- Shields the cable harness on the outside of a robot's lower arm from knocks and wiping cloths.
- The harness is 21 mm thick. Its middle runs 20 mm above the arm's flat seats.
- It carries the 400 V wires of four motors, as single cores in a sleeve. The arm itself is earthed.
- Two harness clamps, each 24 mm long, sit 340 mm apart along the arm; the cover goes between them.
- The seats have four M5 threads, 86 mm apart across the harness and 176 mm apart along it, centred between the clamps.
- An M5 earth screw with a cable lug sits under the cover, 19 mm beside the harness line.
- Cleaned daily with disinfectant. The arm swings at up to 175°/s.
- 400 a year.

A hat section does the job in one piece: a channel over the harness, with a flange on each side for the screws. Steel DC01 of 2 mm is laser-cut with its holes, bent four times and powder-coated.

One screw earths the cover. Powder parts it from the arm and from the screw heads, so with four plain screws a chafed motor wire could make it live. The screw nearest the earth screw therefore has a stainless M5 toothed contact washer under its head, which cuts through the powder, and goes in without threadlocker. The lower arm's designer is asked to keep the M5 thread for it free of paint. The path from cover to arm is to be measured once it is fitted. Then a bead of neutral-curing silicone closes the rim of that washer and screw head, as disinfectant would rust the steel that the teeth lay bare and spoil the contact.

Inside, the channel is 60 mm wide and 42 mm high. The harness rises to about 31 mm, which leaves 11 mm for it to move as the arm swings. The width also takes in the earth screw, 19 mm off the middle.

The cover is 300 mm long. Between the clamps there are 316 mm, so 8 mm stay free at each end, and the clamps can be opened with the cover in place.

Each flange stands out 20 mm from the channel's wall. The screw holes sit 11 mm from that wall, so the heads lie on flat metal, clear of the bend.

The model, in FreeCAD:

```python
"""Cable cover."""

import FreeCAD as App
import Part
from FreeCAD import Vector

CLEAR = {3: 3.4, 4: 4.5, 5: 5.5, 6: 6.6, 8: 9, 10: 11, 12: 13.5, 16: 17.5}
TRAY_SHEET = 2
TRAY_BEND = 2
ARM_CLAMPS = (270, 610)
CABLE_COVER = (60, 42, 300)
# The screw nearest the earth screw earths the cover: toothed contact washer, no threadlocker, silicone round its rim
CABLE_COVER_SCREWS = [(x, z) for x in (-43, 43) for z in (352, 528)]


def outline(corners, level=0):
    """A face through square corners (x, y, radius), at that level along Z."""
    points = [Vector(x, y, level) for x, y, radius in corners]
    starts, ends, arcs = [], [], []
    for k, corner in enumerate(points):
        radius = corners[k][2]
        back = (points[k - 1] - corner).normalize()
        ahead = (points[(k + 1) % len(points)] - corner).normalize()
        start, end = corner + back * radius, corner + ahead * radius
        starts.append(start)
        ends.append(end)
        if radius:
            inward = back + ahead
            middle = corner + inward * (radius * (1 - 0.5 ** 0.5))
            arcs.append(Part.Arc(start, middle, end).toShape())
        else:
            arcs.append(None)
    edges = []
    for k in range(len(points)):
        edges.append(Part.LineSegment(ends[k - 1], starts[k]).toShape())
        if arcs[k]:
            edges.append(arcs[k])
    return Part.Face(Part.Wire(edges))


def folded(path, thick, bend, start, end):
    """Sheet bent square along a path, which is its right-hand face."""
    points = [Vector(x, y, 0) for x, y in path]
    ways = [(b - a).normalize() for a, b in zip(points, points[1:])]
    lefts = [Vector(-w.y, w.x, 0) * thick for w in ways]
    first, last = points[0] + lefts[0], points[-1] + lefts[-1]
    near, far = [(*path[0], 0)], [(first.x, first.y, 0)]
    for k, corner in enumerate(points[1:-1]):
        left_turn = ways[k].cross(ways[k + 1]).z > 0
        opposite = corner + lefts[k] + lefts[k + 1]
        near.append((corner.x, corner.y, bend + thick * left_turn))
        far.append((opposite.x, opposite.y, bend + thick * (not left_turn)))
    corners = [*near, (*path[-1], 0), (last.x, last.y, 0), *far[::-1]]
    return outline(corners, start).extrude(Vector(0, 0, end - start))


CABLE_COVER_PATH = [(-52, 0), (-CABLE_COVER[0] / 2, 0), (-CABLE_COVER[0] / 2, CABLE_COVER[1]), (CABLE_COVER[0] / 2, CABLE_COVER[1]), (CABLE_COVER[0] / 2, 0), (52, 0)]
CABLE_COVER_MIDDLE = sum(ARM_CLAMPS) / 2

cover = folded(CABLE_COVER_PATH, TRAY_SHEET, TRAY_BEND, -CABLE_COVER[2] / 2, CABLE_COVER[2] / 2)
holes = [
    Part.makeCylinder(CLEAR[5] / 2, TRAY_SHEET + 2, Vector(x, -1, z - CABLE_COVER_MIDDLE), Vector(0, 1, 0))
    for x, z in CABLE_COVER_SCREWS
]

result = cover.cut(holes)
Part.show(result)
```
